The planting unit of a rice transplanter hangs on two parallel lift links. Design the plain side bar of these links. It joins two round cross tubes of 30 mm outside diameter, whose parallel axes lie 700 mm apart, and has to keep them parallel. The links swing from 25° below level to 38° above. With the unit raised, a bar of the lower link carries about 4 kN along its length in compression; allow twice that for shocks on bunds. Everything is splashed with mud and hosed down. Each machine has three such bars, so 6,000 are needed a year.

Compression decides this bar, because a thin flat one would buckle sideways. I take 8 mm plate of S355, tapering from 54 mm wide at one end to 48 mm at the other. At the narrow end the second moment is 48 × 8³ / 12 = 2,050 mm⁴, so even with free ends it buckles only at π² × 210,000 × 2,050 / 700² = 8.7 kN. That covers the doubled load of 8 kN, and welding to the tubes stiffens the ends further.

Both holes are 30.2 mm, so the tubes slide through and are welded round. The thinnest eye keeps 24 − 15.1 = 8.9 mm of steel beside the hole. The outline is two arcs and two straight lines, which a laser cuts in one pass with the holes at their true distance. There is nothing to bend or machine, and the powder coat goes on after welding.

The model, in build123d:

```python
"""Link bar."""

import math
from functools import cache, wraps
from types import SimpleNamespace
from build123d import *

PITCH = {4: 0.7, 5: 0.8, 6: 1, 8: 1.25, 10: 1.5, 12: 1.75, 16: 2}  # metric coarse
FRAME_STEEL = "structural steel S355"
DARK = "#34363b paint"


def sin(degrees):
    return math.sin(math.radians(degrees))


def cos(degrees):
    return math.cos(math.radians(degrees))


def polar(r, degrees):
    return r * cos(degrees), r * sin(degrees)


def heading(a, b):
    return math.degrees(math.atan2(b[1] - a[1], b[0] - a[0]))


class Sizes(SimpleNamespace):
    def __deepcopy__(self, memo):
        return self


def noted(part, like=None, **sizes):
    """Keeps with a piece the sizes that its programs are written from."""
    part.sizes = Sizes(**{**(vars(like.sizes) if like else {}), **sizes})
    return part


def drill(holes):
    """Takes the holes out of the piece that is being built."""
    tools = []
    for h in holes:
        tools.append(Solid.make_cylinder(h.d / 2, h.depth, Plane(h.at, z_dir=h.way)))
        if h.kind == "blind":
            tools.append(Solid.make_cylinder((h.d - PITCH[h.d]) / 2, 2 * PITCH[h.d], Plane(h.at + h.way * h.depth, z_dir=h.way)))
    if tools:
        add(tools, mode=Mode.SUBTRACT)


def lobed(lobes, grow=0):
    """The face inside a band laid round circles (x, y, r), which are listed anticlockwise."""
    lobes = [(Vector(x, y), r + grow) for x, y, r in lobes]
    if len(lobes) == 1:
        return Face(Wire(Edge.make_circle(lobes[0][1], Plane(lobes[0][0]))))
    pairs = list(zip(lobes, lobes[1:] + lobes[:1]))
    out = [heading(tuple(a), tuple(b)) - math.degrees(math.acos((r - s) / (b - a).length)) for (a, r), (b, s) in pairs]
    edges = []
    for k, ((a, r), (b, s)) in enumerate(pairs):
        first, sweep_by = out[k - 1], (out[k] - out[k - 1]) % 360
        edges.append(Edge.make_three_point_arc(*(a + Vector(*polar(r, first + sweep_by * f)) for f in (0, 0.5, 1))))
        edges.append(Edge.make_line(a + Vector(*polar(r, out[k])), b + Vector(*polar(s, out[k]))))
    return Face(Wire(edges))


def plate(face, thick, cuts=(), holes=(), start=0):
    """A flat piece: cuts are round holes (x, y, d) or faces, holes are drilled afterwards."""
    with BuildPart() as p:
        with BuildSketch(Plane.XY.offset(start)) as flat:
            add(face)
            for cut in cuts:
                add(lobed([(cut[0], cut[1], cut[2] / 2)]) if isinstance(cut, tuple) else cut, mode=Mode.SUBTRACT)
        extrude(amount=thick)
        drill(holes)
    return noted(p.part, flat=flat.sketch_local.face(), thick=thick, start=start, folds=[], holes=holes)


def piece(make, entry):
    make = wraps(make)(cache(make))
    make.title = " ".join(w.upper() if w[0] == "m" and w[1:2].isdigit() and i else w for i, w in enumerate(make.__name__[5:].split("_"))).replace("X", "x")
    make.title = make.title[0].upper() + make.title[1:]
    make.entry = entry
    return make


def made(material, finish, **more):
    return lambda make: piece(make, {"folder": make.__name__[5:], "material": material, "finish": finish, **more})


LINK = 700


@made(FRAME_STEEL, DARK)
def make_link_bar():
    return plate(lobed([(0, 0, 27), (LINK, 0, 24)]), 8, [(0, 0, 30.2), (LINK, 0, 30.2)])


result = make_link_bar()
```
